Background: a toy robot for three-year-olds has a feeler on each side of its head, and children will pull, bend and chew it. This is the right one, 50,000 a year.

Coordinates are from the body's axis at floor level, x rearward, y to the right, z up.
- It leaves the head through an opening 7.2 along x by 6.7 across, centred near (−43.5, 25.5) at z 56. The opening is open to the front until the face frame closes it.
- Inside, a 4.4 mm boss at (−36, 25.3) ends at z 52.8, where a screw and an 8 mm washer close it. Stiffening ribs above end at z 57.8.
- Nothing may stand higher than 88 or further forward than x −75.
- It must bear a 90 N pull, and a drop of the 330 g toy onto it, without breaking or leaving a sharp stump.

A feeler that yields cannot snap, so it is pressed in silicone as one piece with its foot. The pull sets the stalk: its least section is an oval of 5.8 × 5.6 mm, 25.5 mm², so 90 N gives 3.5 MPa, about half of what silicone bears.

The stalk leans out 15° and bends forward into a rounded bulb 9.8 mm wide. The bulb is wider than the opening, so the root slides in from the front before the face closes the gap.

Below the skin the root widens into a foot with an eye of 10.6 mm outside and 4.6 mm bore, which slips over the boss. The foot is moulded 5.6 mm thick. The washer stops on the boss and squeezes it to 5, so the clamping does not depend on how hard the screw is driven. The front of the root is cut to hook behind the face frame, which shares the pull.

The model, in build123d:

```python
"""Right antenna."""

import functools
import math
from build123d import *

BODY_R = 66
SEAM_Z = 28
DOME_H = 45
DOME_N = 2.14  # fullness of the dome; 2 is an ellipse
BELLY_Z = 3  # ground clearance
BELLY_R = 30  # flat part of the underside
BELLY_N = 3.2
WALL = 2.2
SEAM_DRAFT = 1.5
FACE_LEAN = 19
FACE = Plane((-54.2, 0, 37.6), (0, -1, 0), (-math.cos(math.radians(FACE_LEAN)), 0, math.sin(math.radians(FACE_LEAN))))
VISOR_A = 35
VISOR_B = 24.5
FACE_DRAFT = 1
LEDGE_BACK = -4.6
ANTENNA = [(-43.6, 52, 3.3, 2.8), (-43.6, 57, 3.3, 2.8), (-43.8, 61.5, 3.1, 2.8), (-44.7, 66.5, 2.9, 2.8), (-46.8, 71.3, 3.1, 3.2),
           (-50.4, 74.8, 3.9, 4.2), (-54.8, 76, 4.4, 4.9), (-58.8, 75.6, 3.8, 4.7)]
ANTENNA_TIP = 5  # length of the rounded end
ANTENNA_Y, ANTENNA_Z, ANTENNA_LEAN = 25.3, 56, 15  # the root's middle at the skin
FOOT_X, FOOT_Z, FOOT_T, FOOT_D, FOOT_SQUEEZE = -36, 52.2, 5, 10.6, 0.6
FOOT_Y, FOOT_W, FOOT_TOP = 24.7, 8.4, FOOT_Z + FOOT_SQUEEZE + FOOT_T
SMALL = (2, 1.6, 2.3, 4.4)


def tan(degrees):
    return math.tan(math.radians(degrees))


def grown(points, by, closed=True):
    """Points of an anticlockwise outline, moved outward."""
    out = []
    for k, (x, y) in enumerate(points):
        a, b = (points[k - 1], points[(k + 1) % len(points)]) if closed else (points[max(k - 1, 0)], points[min(k + 1, len(points) - 1)])
        run = math.dist(a, b)
        out.append((x + by * (b[1] - a[1]) / run, y - by * (b[0] - a[0]) / run))
    return out


def meridian(upper, offset):
    """The body's outline as (radius, height), from the seam to the crown or to the flat of the belly."""
    start, high, n = (0, DOME_H, DOME_N) if upper else (BELLY_R, BELLY_Z - SEAM_Z, BELLY_N)

    def point(turn):
        reach = (abs(math.cos(turn)) ** n + abs(math.sin(turn)) ** n) ** (-1 / n)
        rise = high * reach * math.sin(turn)
        return start + (BODY_R - start - abs(rise) * tan(SEAM_DRAFT)) * reach * math.cos(turn), SEAM_Z + rise

    turns = [k * math.pi / 20 for k in range(1, 10)]
    middle = [grown([point(t + d) for d in (-0.01, 0, 0.01)], offset if upper else -offset, False)[1] for t in turns]
    return [(BODY_R + offset, SEAM_Z), *middle, (start, SEAM_Z + high + (offset if upper else -offset))]


def flank(upper, offset):
    return Edge.make_spline([Vector(-r, 0, z) for r, z in meridian(upper, offset)], [Vector(tan(SEAM_DRAFT), 0, 1 if upper else -1).normalized(), Vector(1, 0, 0)])


def lines(*points):
    """Straight edges through points given as (radius, height)."""
    return [Edge.make_line((-a[0], 0, a[1]), (-b[0], 0, b[1])) for a, b in zip(points, points[1:])]


@functools.cache
def skin(offset=0.0):
    """The whole body, larger or smaller by offset."""
    low, top = BELLY_Z - offset, SEAM_Z + DOME_H + offset
    return Solid.revolve(Face(Wire([flank(True, offset), *lines((0, top), (0, low), (BELLY_R, low)), flank(False, offset)])), 360, Axis.Z)


def oval(a, b, z0, z1, draft=0.0):
    """An elliptical prism of half axes a and b at z = 0, which widens with z by the draft."""
    return Solid.make_loft([Wire([Edge.make_ellipse(a + z * tan(draft), b + z * tan(draft), Plane.XY.offset(z))]) for z in (z0, z1)], True)


def antenna_plane(side):
    return Plane((0, side * ANTENNA_Y, ANTENNA_Z), (1, 0, 0), (0, -1, side * tan(ANTENNA_LEAN)))


def antenna(side):
    plane, stretch = antenna_plane(side), 1 / math.cos(math.radians(ANTENNA_LEAN))
    spots = [plane.from_local_coords((x, (z - ANTENNA_Z) * stretch)) for x, z, _, _ in ANTENNA]
    path = Edge.make_spline(spots, parameters=list(range(len(spots))))
    ways = [path.tangent_at(spot) for spot in spots]
    rows = [(spot, way, thick, wide) for spot, way, (_, _, thick, wide) in zip(spots, ways, ANTENNA)]
    end, way, thick, wide = rows[-1]
    rows += [(end + way * ANTENNA_TIP * math.sqrt(1 - f * f), way, thick * f, wide * f) for f in (0.85, 0.62, 0.36, 0.1)]
    rings = []
    for spot, way, thick, wide in rows:
        across = way.cross(plane.z_dir)
        turns = [2 * math.pi * k / 12 for k in range(12)]
        rings.append(Wire([Edge.make_spline([spot - across * thick * math.cos(t) + plane.z_dir * wide * math.sin(t) for t in turns], periodic=True, parameters=list(range(13)))]))
    with BuildPart() as foot:
        with BuildSketch(Plane.XY.offset(FOOT_Z)):
            with Locations(((ANTENNA[0][0] + FOOT_X) / 2, side * FOOT_Y)):
                SlotCenterToCenter(FOOT_X - ANTENNA[0][0], FOOT_W)
            with Locations((FOOT_X, side * ANTENNA_Y)):
                Circle(FOOT_D / 2)
                Circle(SMALL[3] / 2 + 0.1, mode=Mode.SUBTRACT)
        extrude(amount=FOOT_TOP - FOOT_Z)
        add(skin(-WALL - 0.05), mode=Mode.INTERSECT)
    with BuildPart() as part:
        add(Solid.make_loft(rings))
        split(bisect_by=Plane.XY.offset(FOOT_Z + 0.8))
        add(foot.part)
        add(FACE.location * oval(VISOR_A + 1.7, VISOR_B + 1.7, LEDGE_BACK - 0.1, 4, FACE_DRAFT), mode=Mode.SUBTRACT)  # hooks behind the bezel
    return part.part


with BuildPart() as part:
    add(mirror(antenna(-1), Plane.XZ, mode=Mode.PRIVATE))

result = part.part
```
